A robot's shoulder gearbox stands on top of a column in the open and needs a rain and petal cover. Datum: the shoulder's axis, x forward, z up, y toward the arm.
- The gearbox reaches from x = -84 to 60 and z = -60 to 60 mm. Its top has two M5 threads, 10 mm deep, at x = -25 and 25, y = 0.
- Side plates and screw heads reach 55.5 mm to each side.
- A turning flange of 66 mm diameter leaves on the arm's side. The arm's face sweeps past at y = 61.
- A shaft end of 14 mm diameter stands at x = -50, y = 0, up to z = 88. A 5 mm hand key must reach it from above with the cover on.
- Cover down to z = -70 at least, and stay below z = 120.
- The cover goes on last, from above, with the arm in place.
- Yearly number: 10.

Width is the tight dimension. Screw heads reach 55.5 mm and the arm passes at 61. A wall of 2.5 mm with its inside at 56 ends at 58.5, which leaves 0.5 mm inside and 2.5 mm to the arm. Front and back have about 3.5 mm to the gearbox.

Because the arm is already there, the flange's opening is a slot, open at the bottom: 72 mm wide, which gives the flange 3 mm each side, with a round top. The hood drops straight down over it.

Two posts inside stand on the gearbox's top. M5 screws sit in 10 mm wells in them and clamp 5 mm of nylon, so the shell itself carries nothing. A 17 mm hole over the shaft end lets the hand key in, and a little rain with it.

The top is domed, up to z = 102, and sheds water, except into the hand key's hole. Left open, the two screw wells would be cups some 30 mm deep, where rain stands on the screws and can seep down to the gearbox's threads. So a bought tapered plug of EPDM rubber, 9 to 11 mm across and 15 long, is pushed into each over the screw. It jams in the 10 mm well, stays below z = 120 however far it goes in, and pulls out by its thick end when the hood has to come off. Each is pushed 11 mm in, so that it ends at z = 106 at most: the hand key's long leg swings over it at z = 108. The skirt ends at z = -73, except for a pointed chin at one front corner. A closed shape with posts and wells suits PA12 powder printing, and ten a year wouldn't repay a mould.

The model, in CadQuery:

```python
"""Hood."""

import math
import cadquery as cq

SHOULDER_X, SHOULDER_Z = 26, 885  # the shoulder's axis, from the column's middle and from the floor
CLEAR = {3: 3.4, 4: 4.5, 5: 5.5, 6: 6.6, 8: 9}

GEARBOX_CENTRES = 50  # from the wheel to the worm
GEARBOX_LENGTH = 120
WORM_STUB = (14, 28)
COLUMN = (120, 80)
HOOD = [(742, -63, 90, 116, 20), (810, -64, 91, 117, 20), (880, -64, 92, 117, 20), (925, -64, 93, 117, 21), (948, -63, 92, 113, 24),
        (964, -52, 82, 99, 28), (978, -30, 62, 70, 24), (987, -4, 36, 28, 12)]  # z, from x, to x, width, corner
HOOD_WALL, HOOD_SKIRT, HOOD_CHIN, HOOD_ARCH, HOOD_SLOT, HOOD_SCREW_X = 2.5, 812, 72, 90, 72, (1, 51)
HOOD_SEAT = SHOULDER_Z + GEARBOX_LENGTH / 2


def rounds(points, d, start, end):
    """Upright round bars at points of the floor plan, from start to end."""
    return cq.Workplane("XY", origin=(0, 0, start)).pushPoints(points).circle(d / 2).extrude(end - start)


def rounded_section(x0, x1, width, corner, z):
    wire = cq.Wire.makePolygon(
        [(x0, -width / 2, z), (x1, -width / 2, z), (x1, width / 2, z), (x0, width / 2, z)], close=True
    )
    return wire.fillet2D(corner, wire.Vertices())


def skin(rows, wall=0):
    """A smooth body through rounded sections; with a wall, the room inside it, which is open below."""
    fine = []
    for a, b in zip(rows, rows[1:]):
        n = math.ceil((b[0] - a[0]) / 24)
        fine += [tuple(u + (v - u) * k / n for u, v in zip(a, b)) for k in range(n)]
    fine.append(rows[-1])

    sections = []
    for k, (z, x0, x1, width, corner) in enumerate(fine):
        below, above = fine[max(k - 1, 0)], fine[min(k + 1, len(fine) - 1)]
        lean = math.atan2((below[3] - above[3]) / 2, above[0] - below[0])
        inward, drop = wall * math.cos(lean), wall * max(math.sin(lean), 0)
        if k == 0 and wall > 0:
            drop += 1
        sections.append(rounded_section(x0 + inward, x1 - inward, width - 2 * inward, corner - inward, z - drop))
    return cq.Workplane(obj=cq.Solid.makeLoft(sections))


def make_hood():
    """Open below, with a pointed chin at the front corner away from the arm, and a slot on the arm's side for the flange.
    x = 0 is the column's middle and z = 0 the floor, so the shoulder's axis lies at x = 26, z = 885."""
    low, wide, top = HOOD[0][0] - 2, HOOD[1][3], HOOD[-1][0]
    screws = [(x, 0) for x in HOOD_SCREW_X]

    room = skin(HOOD, HOOD_WALL).cut(rounds(screws, 15, HOOD_SEAT, top))
    side_arch = (
        cq.Workplane("XZ")
        .polyline([(-wide, low), (HOOD_CHIN + 4, low), (HOOD_CHIN - 16, HOOD_SKIRT), (-wide, HOOD_SKIRT)])
        .close()
        .extrude(wide, both=True)
        .edges(cq.selectors.NearestToPointSelector((HOOD_CHIN - 16, 0, HOOD_SKIRT)))
        .fillet(32)
    )
    end_arch = (
        cq.Workplane("YZ")
        .polyline([(-HOOD_ARCH / 2 - 2, low), (HOOD_ARCH / 2 + 2, low), (HOOD_ARCH / 2 - 12, HOOD_SKIRT), (12 - HOOD_ARCH / 2, HOOD_SKIRT)])
        .close()
        .extrude(wide)
        .edges("|X and >Z")
        .fillet(14)
    )
    arm_side = cq.Workplane("XY", origin=(0, 0, low)).box(2 * wide, wide, HOOD_SKIRT - low, centered=(True, False, False))
    slot = (
        cq.Workplane("XY", origin=(SHOULDER_X, COLUMN[1] / 2, low))
        .box(HOOD_SLOT, wide - COLUMN[1] / 2, SHOULDER_Z + HOOD_SLOT / 2 - low, centered=(True, False, False))
        .edges("|Y")
        .fillet(HOOD_SLOT / 2 - 1)
    )

    return (
        skin(HOOD)
        .cut(room)
        .cut(rounds(screws, 10, HOOD_SEAT + 5, top + 2))  # wells for the screws, each closed by a tapered rubber plug
        .cut(rounds(screws, CLEAR[5], HOOD_SEAT, HOOD_SEAT + 5))
        .cut(rounds([(SHOULDER_X - GEARBOX_CENTRES, 0)], WORM_STUB[0] + 3, HOOD_SEAT, top + 2))  # for the hand key
        .cut(side_arch)
        .cut(end_arch)
        .cut(arm_side)
        .cut(slot)
    )


result = make_hood()
```
